Design the side wall of a tracked robot's watertight hull, 80 a year. One drawing should serve left and right.

Datum: the hull's rear face and underside. The wall closes the end of a folded tub 2,540 long. The tub's outer skin has 76 × 76 slopes at both lower corners, with bends of 20 outside radius. A top frame lies on the wall at height 361.

The drive axis is at 205 along, 185 up. There a bearing housing outside and a reducer inside clamp the wall with eight M12 screws on a 240 circle, the first at 22.5°. The housing's 159.95 pilot passes through to centre in the reducer.

Outside, a 16 mm track frame is held by M10 screws: at 430, 720, 1,100, 1,420, 1,950 and 2,380 along, 325 up; at 635, 1,050, 1,425, 1,850, 2,010 and 2,380, 35 up; and at 2,461, 70 and 300 up.

Track pull peaks at 9.4 kN; one wheel can bring about 12 kN. Expect water and rubble.

The wall has to be a weldable, tight plate that also takes the running gear's screws. I use S355, 10 mm thick, which gives the M10 threads one diameter of engagement without welded nuts.

Laser cutting suits a flat outline with many holes. The lower edge follows the tub's outer skin, including the 20 mm radii, so the seam runs at the edge all the way round. All holes go straight through, so the same plate serves either side.

The drive opening is 160.5 mm. It clears the 159.95 pilot by about 0.27 mm all round, because the pilot must find its centre in the reducer, not in a welded wall. The eight screws there pass through 13.5 mm clearance holes.

The fourteen frame holes are drilled and tapped after cutting. They open into the hull, so their screws have to be sealed when they are set.

CAD program (build123d, mm):

```python
"""Hull side. x runs through the wall, y forward from the hull's rear face, and z up from the ground, which lies 265 below the hull's underside."""

from math import cos, hypot, radians, sin
from build123d import *

SIDES = (1, -1)  # above and below the idler's axis
CUT = Mode.SUBTRACT
CLEAR = {3: 3.4, 4: 4.5, 5: 5.5, 6: 6.6, 8: 9, 10: 11, 12: 13.5, 16: 17.5, 20: 21}


def polar(r, angle, centre=(0, 0)):
    return centre[0] + r * cos(radians(angle)), centre[1] + r * sin(radians(angle))


def circle_of(count, d, first=0, centre=(0, 0)):
    return [polar(d / 2, first + 360 * k / count, centre) for k in range(count)]


def moved(points, x=0, y=0):
    return [(p[0] + x, p[1] + y, *p[2:]) for p in points]


HULL_LENGTH = 2540
HULL_BOTTOM = 265
HULL_TOP = 638
HULL_CHAMFER = 76
TUB_T = 8
TUB_R = 12
WALL_T = 10
TOP_T = 12
HULL_RIM = HULL_TOP - TOP_T
HULL_LINE = [(0, HULL_RIM), (0, HULL_BOTTOM + HULL_CHAMFER), (HULL_CHAMFER, HULL_BOTTOM), (HULL_LENGTH - HULL_CHAMFER, HULL_BOTTOM), (HULL_LENGTH, HULL_BOTTOM + HULL_CHAMFER), (HULL_LENGTH, HULL_RIM)]
SPROCKET = (205, 450)
IDLER = (2461, 450)
FRAME_SCREWS = [(y, 590) for y in (430, 720, 1100, 1420, 1950, 2380)] + [(y, 300) for y in (635, 1050, 1425, 1850, 2010, 2380)] + [(IDLER[0], IDLER[1] + s * 115) for s in SIDES]
HOUSING_SCREWS = circle_of(8, 240, 22.5)
HOUSING_PILOT = 160


def beside(x):
    """Faces +x; its own x and y are the product's y and z."""
    return Plane.YZ.offset(x)


def outline(points, on=Plane.XY):
    """A closed outline; a third number rounds that corner."""
    with BuildSketch(on) as s:
        Polygon(*[p[:2] for p in points], align=None)
        for r in {p[2] for p in points if len(p) > 2}:
            fillet([v for v in s.vertices() if any(p[2:] == (r,) and hypot(v.X - p[0], v.Y - p[1]) < 1e-4 for p in points)], r)
    return s.sketch


def prism(points, depth, on=Plane.XY, mode=Mode.ADD):
    extrude(outline(points, on), depth, dir=on.z_dir, mode=mode)


def rounds(d, places, depth, on=Plane.XY, mode=Mode.ADD):
    with BuildSketch(on) as s:
        with Locations(*places):
            Circle(d / 2)
    extrude(s.sketch, depth, dir=on.z_dir, mode=mode)


def holes(d, places, depth, on):
    """From the plane into the piece."""
    rounds(d, places, -depth, on, CUT)


with BuildPart() as p:
    prism([HULL_LINE[0], *((*c, TUB_R + TUB_T) for c in HULL_LINE[1:-1]), HULL_LINE[-1]], WALL_T, beside(0))
    holes(HOUSING_PILOT + 0.5, [SPROCKET], WALL_T, beside(WALL_T))
    holes(CLEAR[12], moved(HOUSING_SCREWS, *SPROCKET), WALL_T, beside(WALL_T))
    holes(10, FRAME_SCREWS, WALL_T, beside(WALL_T))

result = p.part
```
